A robot arm is bolted to the 20 mm steel top plate of its cabinet. The plate needs support from beneath at four places: along the front edge, along the rear edge, and on both sides of the arm's turning axis. One part is to serve all four.

- Span: 470 mm between the members at the cabinet's sides.
- Panels and door frame meet its underside 30 mm below the plate.
- Near the turning axis, the plate has a 60 mm cable hole on the axis and M16 threads on a 220 mm square. The part lies 70 mm from the axis, between them.
- Emergency stop: the arm tips the plate with 2,300 N m through those four bolts.
- Number: 800 a year.

Height is given as 30 mm, and width is limited under the arm. Between the edge of the cable hole at 30 mm and the bolts at 102 there are 72 mm. A section 40 wide, centred at 70, keeps 20 mm from the hole and 12 from the threads.

I use 40 x 30 x 2.5 hollow section in S235, sawn to 470 and welded under the plate. The tipping moment puts 2,300 / 0.22 = 10.5 kN on one side, or 5.2 kN at each bolt, 125 mm from the rail's end: 653 N m. The rail alone would be at yield. Joined to a 140 mm strip of plate it works at about 80 MPa, and the pair is three times as stiff as the plate alone.

Plain square ends and no holes let the same piece go in all four places.

The part in FreeCAD (millimetres):

```python
"""Front head rail."""

import FreeCAD as App
import Part
from FreeCAD import Vector

CAB_W = 550
POST_W = 40
OPEN_W = CAB_W - 2 * POST_W


def rounded_bar(w, h, radius, length):
    """Bar with rounded corners, centred on Z."""
    bar = Part.makeBox(w, h, length, Vector(-w / 2, -h / 2, 0))
    corners = [e for e in bar.Edges
               if abs(e.BoundBox.ZLength - length) < 0.01]
    return bar.makeFillet(radius, corners)


def tube(w, h, wall, length):
    """EN 10219 hollow section, along Z."""
    corner = 2 * wall
    outer = rounded_bar(w, h, corner, length)
    inner = rounded_bar(w - 2 * wall, h - 2 * wall, corner - wall, length)
    return outer.cut(inner)


result = tube(POST_W, 30, 2.5, OPEN_W)
Part.show(result)
```
